A Wi-Fi processor in a palm-sized drone gives off about 0.8 W in a closed plastic body. It needs help to shed that into the air that is drawn along the craft, from tail to nose. Origin: centre of the processor's top face, y aft, z up, in mm.

- Processor: 7 x 7. The part is fixed to it alone, after the board is screwed down.
- Connectors begin at y = −6.6 and y = 6.3, and stand up to z = 0.9.
- Screw heads, 2.7 in diameter, at x = ±8.1.
- A cable plug begins at x = 6.3; a ribbon cable loops down at y = −11.
- Free height: 22.
- It rides on solder joints, so keep it light.
- 200,000 a year.

The free space is upward, so the area goes there: a channel with a 9 mm wide base and two upright wings, 17 mm high. The wings run along the craft, so air passes both faces of each. Together they offer about 1,100 mm². At an assumed 20 W/m²K, 0.8 W then gives about 36 K above the air inside, which has to be measured.

Soft aluminium 1050-H14, 0.3 mm thick, conducts well, bends without cracking and weighs little. A progressive die cuts the wings free and folds both up, which suits the volume and leaves no second operation.

The base is only 8 mm long, so it drops between the two connectors. From 2.5 mm up the wings widen to 18 mm and overhang the connectors with 1.6 mm to spare. Thermal adhesive holds the base on the processor.

The part in FreeCAD (millimetres):

```python
"""Heat spreader. A channel with two wide wings, which stands on the video processor."""

import FreeCAD as App
import Part
from FreeCAD import Vector

SPREADER_T, SPREADER_W, SPREADER_H, SPREADER_L, SPREADER_R = 0.3, 9.0, 17.0, 18.0, 1.0
SPREADER_NECK, SPREADER_NECK_H, SPREADER_NECK_R = 8.0, 2.5, 0.5
TOL = 1e-4


def rounded_block(inset):
    """A long block along Y with its two bottom edges rounded."""
    block = Part.makeBox(SPREADER_W - 2 * inset, 2 * SPREADER_L, 3 * SPREADER_H,
                         Vector(inset - SPREADER_W / 2, -SPREADER_L, inset))
    edges = [e for e in block.Edges
             if abs(e.CenterOfMass.y) < TOL and abs(e.CenterOfMass.z - inset) < TOL]
    return block.makeFillet(2 * SPREADER_T - inset, edges)


spreader = rounded_block(0).cut(rounded_block(SPREADER_T))

neck = Part.makeBox(2 * SPREADER_W, SPREADER_NECK, SPREADER_H,
                    Vector(-SPREADER_W, -SPREADER_NECK / 2, 0))
wings = Part.makeBox(2 * SPREADER_W, SPREADER_L, SPREADER_H - SPREADER_NECK_H,
                     Vector(-SPREADER_W, -SPREADER_L / 2, SPREADER_NECK_H))
side = neck.fuse(wings).removeSplitter()
side = side.makeFillet(SPREADER_R, [
    e for e in side.Edges
    if abs(e.CenterOfMass.x) < TOL and abs(abs(e.CenterOfMass.y) - SPREADER_L / 2) < TOL])
side = side.makeFillet(SPREADER_NECK_R, [
    e for e in side.Edges
    if abs(e.CenterOfMass.x) < TOL
    and abs(abs(e.CenterOfMass.y) - SPREADER_NECK / 2) < TOL
    and abs(e.CenterOfMass.z - SPREADER_NECK_H) < TOL])

result = spreader.common(side).removeSplitter()
Part.show(result)
```
